Please design the upright on the rear edge of a cold frame's side wall. It joins that wall to the rear wall and takes the side panel. Two per frame, so 120,000 a year.

Datum: the centre of a 3.7 mm round bead that runs up the rear wall's end. The bead sits on a 1.2 mm neck, which points along the rear wall, square to the side panel. The rear wall's own upright begins 4.5 mm from the datum in that direction. Its screw port, 4 mm across, is centred 6 mm from the datum in that direction and 6 mm along the side panel, so it comes to 4 mm from the datum. Your piece slides down over the bead from above and must not pull off sideways. The foot's wall leaves 3 mm on the outer side.

The side panel is 3.8 mm twin-wall polycarbonate. It is slid in from above afterwards, with its edge 3 mm from the datum, and must be free to grow. The side bottom rail ends 15.5 mm from the datum.

Foot and cap stand 377.5 mm apart and enclose the piece. Wind on the panel pushes it with about 6 N. It stays outdoors.

The piece slides over one neighbour and is slid into by another, so it needs a constant section with play on both. It is extruded in 6063 aluminium, anodised, and sawn to 377.5 mm to fill the space between foot and cap. They keep it in place, and it needs no holes or screws.

The socket has a 4.3 mm bore, which gives the bead 0.3 mm a side. Its mouth is 2.2 mm: wide enough for the 1.2 mm neck, too narrow for the 3.7 mm bead. Outside, it is rounded to 3 mm, which fits the foot and stays 1.5 mm clear of the web of the rear wall's upright. The channel's leg passes that upright's screw port with 1 mm to spare.

The channel for the panel is 13 mm deep with a plain slot 4.3 mm wide. Barbs would stop the panel on its way down and hinder its growth. The web between socket and slot is 0.85 mm at its thinnest, the same as the legs, so the metal flows evenly through the die.

The model, in CadQuery:

```python
"""Rear socket upright.

The origin is at mid-length on the web's outer face, 2.15 mm from the datum at the bead's centre.
The panel lies toward +y, and the bead's neck points to +x.
"""

import cadquery as cq

BASE = 6.5
REAR_TOP = 384
RAIL_W = 6
RAIL_H = 13
T = 0.85                                    # wall
TIP_R, ROOT_R = 0.4, 0.3
PLAY, NECK = 0.3, 1.2
BEAD_R = RAIL_W / 2 - T - PLAY
MOUTH = NECK + 1
REAR_LEN = REAR_TOP - BASE
SOCKET_BACK = BEAD_R + PLAY                 # from the bead's centre to the web's outer face


def channel(length):
    """Glazing channel for 3.8 to 4 mm twin-wall sheet, as extruded, with a round back for the socket."""
    out = RAIL_W / 2
    return (
        cq.Workplane("XY", origin=(0, 0, -length / 2))
        .moveTo(-out, -SOCKET_BACK)
        .threePointArc((0, -SOCKET_BACK - out), (out, -SOCKET_BACK))
        .lineTo(out, RAIL_H)
        .lineTo(out - T, RAIL_H)
        .lineTo(out - T, T)
        .lineTo(T - out, T)
        .lineTo(T - out, RAIL_H)
        .lineTo(-out, RAIL_H)
        .close()
        .extrude(length)
        .edges("|Z")
        .filter(lambda e: e.Center().y > T / 2)
        .fillet(ROOT_R)
    )


def socket_upright(length):
    """Edge of a side wall; the mouth of its socket is narrower than the bead."""
    socket = cq.Workplane("XY", origin=(0, -SOCKET_BACK, -length / 2))
    return (
        channel(length)
        .cut(socket.circle(BEAD_R + PLAY).extrude(length))
        .cut(socket.rect(RAIL_W, MOUTH, centered=(False, True)).extrude(length))
        # outer corners of the mouth
        .edges("|Z")
        .filter(lambda e: e.Center().x > SOCKET_BACK and e.Center().y < 0)
        .fillet(TIP_R)
    )


result = socket_upright(REAR_LEN)
```
